One plate ties the tops of a robot's two uprights and carries neck and screen; 200 a year, indoors. Datum: its top face on the centre line, front −y, mm.

- Uprights: M4 from above at (±111, ±30).
- Neck housing on top, axis (0, 16): four M4 on 35 radius at 45°; a 33 mm rotating sleeve passes through, and the plate must reach under the housing's lower bearing, 42 mm across, to keep it in. A push on the head gives 18 N m.
- Stepper on top at (0, 88.5), shaft down: M3 on a 31 square, pilot 22. It slides 5 toward the neck and 2 away, for its belt.
- Home sensor: M4 at (±10, −51).
- Screen, 420 g: its back leans 21° from upright, centred at y = −164.8, 66.7 below the datum; M4 on a 75 square. A palm may push with 100 N; a separate stay props its foot.
- Loom: 80 × 34 grommet at (72, 35), long side fore and aft.
- Shell blocks below: M4 at about (±165, −65) and (±124, 121), to be adjustable; the shell is 21 beyond.

Neck, motor and screen must keep their places relative to each other, so I put them all on one sheet: 2.66 mm aluminium, laser cut and bent once.

The front edge turns down by 69° into an apron 120 mm wide, which puts the screen at its 21° lean without a separate bracket. The apron's flat is 122 mm long and ends about 17 mm below the lower screen screws.

A 38 mm hole clears the neck's sleeve and leaves a 2 mm rim under the bearing. Across one pair of housing screws, 49.5 mm from the other, 18 N m pulls with about 360 N, which pressed-in M4 nuts take easily. The stepper's pilot and four screws sit in slots with 7 mm of travel.

The shell blocks get slots with 3 mm of travel, and the outline runs about 9 mm past their middles, which leaves 5 mm of sheet beyond each slot and stays well short of the shell. The loom's slot is repeated on the other side.

CAD program (CadQuery, mm):

```python
"""Shoulder plate. Ties the uprights, carries the neck; its apron carries the screen.

Built with its underside at z = 0, so the brief's datum lies at z = 2.66. Heights such as TOP_Z count from the robot's floor.
"""

import math
import cadquery as cq

SIDES = (-1, 1)
WALL = 3.5  # formed ABS shells
TORSO_Z = 354
TORSO_ROWS = [
    (TORSO_Z, 241.5, 241.5, 241.5, 2, 2),
    (396, 228, 228, 228, 2, 2),
    (464, 206.5, 207, 206.5, 2, 2),
    (532, 192.5, 194, 192.5, 2, 2),
    (601, 185, 187, 185, 2, 2),
    (670, 181.5, 185, 181.5, 2, 2),
    (772, 184.5, 193, 182, 2, 2.05),
    (860, 190, 208, 184, 2.07, 2.15),
    (950, 195, 225, 186, 2.32, 2.25),
    (1020, 196, 228, 186, 2.55, 2.35),
    (1090, 196, 215, 184, 2.65, 2.4),
    (1150, 192, 200, 176, 2.65, 2.4),
    (1185, 184, 190, 160, 2.65, 2.4),
    (1215, 168, 180, 132, 2.65, 2.4),
    (1245, 146, 168, 92, 2.65, 2.4),
]
DRAFT = 1.5
CHEST_AT, CHEST_LEAN = (-158, 1133), 21  # a point (y, z) on the chest glass, and its lean from upright
CROWN_Z, CROWN_SLOPE, CREST_R = 1225, 7.5, 100  # the shoulders' top at y = 0, its fall to the front, the round between the two
SCREEN_DROP = 79
NECK_Y = 16
TOP_T = 2.66
ADJUST = 3
BLOCK = (15.875, 15.875)
BLOCK_REACH = 21
STEEP = 9
GENTLE = 5
TAB_X = 111
TOP_Z = 1140  # top of the shoulder plate
TOP_SLOT = (80, 34)
TOP_SLOT_AT = (72, 35)
SCREEN_BACK, VESA = 15, 75  # VESA 75 on the screen's back
PAN_BEARING = (30, 42, 7)
PAN_BOLT_R = 35
PAN_MOTOR_Y = 72.47
NEMA_PITCH, NEMA_PILOT = 31, 22  # NEMA 17 face
BELT_SLACK, BELT_TAKE_UP = 5, 2  # the motor slides in so far to let the belt over the flanges, and out so far to tighten it
HOME_Y = -50


def unit(angle):
    return math.cos(math.radians(angle)), math.sin(math.radians(angle))


def around(radius, angle):
    """x and y at that radius, so many degrees from the front."""
    return radius * unit(angle)[1], -radius * unit(angle)[0]


def blend(rows, at):
    """The row at that first value, on a smooth curve through the rows."""
    k = min(max(sum(r[0] <= at for r in rows) - 1, 0), len(rows) - 2)
    a, b, before, after = rows[k], rows[k + 1], rows[max(k - 1, 0)], rows[min(k + 2, len(rows) - 1)]
    h = b[0] - a[0]
    t = (at - a[0]) / h
    rate = lambda p, q, i: (q[i] - p[i]) / (q[0] - p[0]) * h
    return [(1 + 2 * t) * (1 - t) ** 2 * a[i] + t * (1 - t) ** 2 * rate(before, b, i) + t * t * (3 - 2 * t) * b[i] + t * t * (t - 1) * rate(a, after, i) for i in range(1, len(a))]


def torso_radius(angle, z):
    """From the centre line to the skin, so many degrees from the front."""
    half, front, back, n_front, n_back = blend(TORSO_ROWS, z)
    c, s = unit(angle)
    deep, n = (front, n_front) if c > 0 else (back, n_back)
    r = (abs(s / half) ** n + abs(c / deep) ** n) ** (-1 / n)
    r -= math.tan(math.radians(DRAFT)) * (n - 1.7) * abs(r * c) * math.exp(-abs(r * c) / 30) * 1.5  # draft beside the seam
    return r


def torso_point(angle, z, out=0.0):
    """A point on the skin, or so far outside it (inside, if negative), at that height."""
    r = torso_radius(angle, z)
    a = min(max(angle, -89.5), 89.5) if abs(angle) <= 90 else angle
    across = (torso_radius(a + 0.2, z) - torso_radius(a - 0.2, z)) / (math.radians(0.4) * r)
    upward = (torso_radius(angle, z + 1) - torso_radius(angle, z - 1)) / 2
    return cq.Vector(*around(r + out * math.sqrt(1 + across ** 2 + upward ** 2), angle), z)


def corners(x, y):
    return [(i * x, j * y) for i in SIDES for j in SIDES]


def pair(x, y=0):
    return [(i * x, y) for i in SIDES]


def ring_of(radius, angles):
    return [around(radius, a) for a in angles]


CLEAR = {2: 2.4, 2.2: 2.6, 3: 3.4, 4: 4.5, 5: 5.5, 6: 6.6}
CLINCH = {3: 4.2, 4: 5.4, 5: 6.4}  # shank holes of self-clinching nuts and standoffs
X_DIR = cq.Vector(1, 0, 0)
CHEST = cq.Plane(cq.Vector(0, *CHEST_AT), X_DIR, cq.Vector(0, -unit(CHEST_LEAN)[0], unit(CHEST_LEAN)[1]))
CROWN = cq.Plane(cq.Vector(0, 0, CROWN_Z), X_DIR, cq.Vector(0, -unit(CROWN_SLOPE)[1], unit(CROWN_SLOPE)[0]))
CREST_TURN = 90 - CHEST_LEAN - CROWN_SLOPE
CREST_CORNER = CHEST.origin + CHEST.yDir * ((CROWN.origin - CHEST.origin).dot(CROWN.zDir) / CHEST.yDir.dot(CROWN.zDir))
CREST_LEG = CREST_R * math.tan(math.radians(CREST_TURN / 2))
CHEST = cq.Plane(CREST_CORNER - CHEST.yDir * CREST_LEG, X_DIR, CHEST.zDir)  # on the glass's top edge
TAB_SPOTS = corners(TAB_X, 30)
SCREEN_AT = cq.Plane(CHEST.origin - CHEST.yDir * SCREEN_DROP - CHEST.zDir * SCREEN_BACK, X_DIR, CHEST.zDir)
SCREEN_HOLES = corners(VESA / 2, VESA / 2)
HALF_BLOCK = BLOCK[1] / 2


def block_seats(inner, angles, z, mitre):
    """Blocks whose mitred ends lie against a shell's inner face, which is inner(angle, z) from the centre line: x, y and the heading toward the shell."""
    seats = []
    for angle in angles:
        middle, before, after = [cq.Vector(*around(inner(a, z), a), z) for a in (angle, angle - 1, angle + 1)]
        along = (after - before).normalized()
        out = along.cross(cq.Vector(0, 0, 1))
        tips = [middle + along * u + cq.Vector(0, 0, v) - out * (v * math.tan(math.radians(mitre))) for u, v in corners(BLOCK[0] / 2, HALF_BLOCK)]
        proud = max(math.hypot(p.x, p.y) - inner(math.degrees(math.atan2(p.x, -p.y)), p.z) for p in tips)
        seat = middle - out * (BLOCK_REACH + proud - 0.03)
        seats.append((seat.x, seat.y, math.degrees(math.atan2(out.y, out.x))))
    return seats


def in_torso(angle, z):
    point = torso_point(angle, z, -WALL)
    return math.hypot(point.x, point.y)


BLOCK_ANGLES = (-55, 55, 135, 225)  # two take the rear shell's screws; two are bonded to the front shell on the frame, which is their jig
TOP_SEATS = block_seats(in_torso, (-70, 70), TOP_Z - TOP_T - HALF_BLOCK, GENTLE) + block_seats(in_torso, BLOCK_ANGLES[2:], TOP_Z - TOP_T - HALF_BLOCK, STEEP)
PAN_FIX = [(x, NECK_Y + y) for x, y in ring_of(PAN_BOLT_R, (45, 135, 225, 315))]
HOME_FIX = pair(10, NECK_Y + HOME_Y - 17)


def bend_start(plane, level, t, angle):
    """y at which a sheet lying on that level begins to bend down toward the front, so that its outer face comes to lie in that plane."""
    corner = plane.origin + plane.yDir * ((level + t - plane.origin.z) / plane.yDir.z)
    return corner.y + 2 * t * math.tan(math.radians(angle / 2))


start = bend_start(SCREEN_AT, TOP_Z - TOP_T, TOP_T, 90 - CHEST_LEAN)
half = [(82, start), (150, -100), (174, -72), (174, 20), (165, 88), (122, 136)]
motor_y = NECK_Y + PAN_MOTOR_Y + (BELT_TAKE_UP - BELT_SLACK) / 2
travel = BELT_SLACK + BELT_TAKE_UP

plate = (
    cq.Workplane("XY")
    .polyline(half + [(-x, y) for x, y in half[::-1]])
    .close()
    .extrude(TOP_T)
    .edges("|Z and (not <Y)")
    .fillet(10)
    .faces(">Z")
    .workplane(origin=(0, 0, 0))
    .pushPoints(pair(*TOP_SLOT_AT))
    .slot2D(*TOP_SLOT, 90)
    .cutThruAll()
    .pushPoints([(0, motor_y)])
    .slot2D(travel + NEMA_PILOT + 0.4, NEMA_PILOT + 0.4, 90)
    .cutThruAll()
    .pushPoints([(x, motor_y + y) for x, y in corners(NEMA_PITCH / 2, NEMA_PITCH / 2)])
    .slot2D(travel + CLEAR[3], CLEAR[3], 90)
    .cutThruAll()
    .pushPoints([(0, NECK_Y)])
    .hole(PAN_BEARING[1] - 4)
    .pushPoints(TAB_SPOTS)
    .hole(CLEAR[4])
    .pushPoints(PAN_FIX + HOME_FIX)
    .hole(CLINCH[4])
)

# adjusting slots for M4 screws
for x, y, heading in TOP_SEATS:
    plate = plate.pushPoints([(x, y)]).slot2D(ADJUST + CLEAR[4], CLEAR[4], heading).cutThruAll()

# the apron: a bend of inside radius TOP_T, then a flat
width, length = 120, 122
bend = (
    cq.Workplane("XZ", origin=(0, start, 0))
    .moveTo(0, TOP_T / 2)
    .rect(width, TOP_T)
    .revolve(90 - CHEST_LEAN, (0, -TOP_T, 0), (1, -TOP_T, 0))
)
leg = (
    cq.Workplane("XY", origin=(0, start - length, 0))
    .box(width, length, TOP_T, centered=(True, False, False))
    .edges("|Z and <Y")
    .fillet(8)
    .rotate((0, start, -TOP_T), (1, start, -TOP_T), 90 - CHEST_LEAN)
)
screen_fix = (
    cq.Workplane(cq.Plane(SCREEN_AT.origin - cq.Vector(0, 0, TOP_Z - TOP_T), X_DIR, SCREEN_AT.zDir))
    .pushPoints(SCREEN_HOLES)
    .circle(CLEAR[4] / 2)
    .extrude(6, both=True)
)

result = plate.union(bend).union(leg).cut(screen_fix)
```
